Two upright posts carry one end or the middle of a roller table, and this piece joins them low down so that the pair doesn't rack when stock is shoved sideways. The posts' inner faces are 680 mm apart. Each face is 80 mm wide with 6 mm rounded edges, and has a 6 mm hole on its centre line at the joint's middle. At worst the joint at each end must pass on a bending moment of 160 Nm in the upright plane across the table. The place is wet with coolant. We build 450 a year in a welding shop.

The moment wants a section that is deep in the upright plane and a wide welded joint at each end. A 50 × 50 × 3 mm square tube in S235 has about 7.8 cm³, so 160 Nm gives 21 MPa.

The flat of each post's face is 80 − 2 × 6 = 68 mm wide. The tube leaves 9 mm of it free on either side, so the weld can run all round on flat metal. An 80 mm wide tube would put its seams on the rounded edges.

The piece is a plain length with two square saw cuts at 680 mm. It needs no hole of its own: its ends open onto the posts' 6 mm holes, which let hot air out while it is welded shut. Powder coat goes on with the whole leg.

The model, in CadQuery:

```python
"""Leg tie."""

import cadquery as cq

BOX_WALL, BOX_R = 3, 6
RAIL_X = 360
POST_W = 40
TIE = 50
TIE_L = 2 * RAIL_X - POST_W


def box_section(width, height):
    inner = (
        cq.Sketch()
        .rect(width - 2 * BOX_WALL, height - 2 * BOX_WALL)
        .vertices()
        .fillet(BOX_R - BOX_WALL)
        .reset()
    )
    return (
        cq.Sketch()
        .rect(width, height)
        .vertices()
        .fillet(BOX_R)
        .reset()
        .face(inner, mode="s")
    )


tie = cq.Workplane("YZ").placeSketch(box_section(TIE, TIE)).extrude(TIE_L / 2, both=True)

result = tie
```
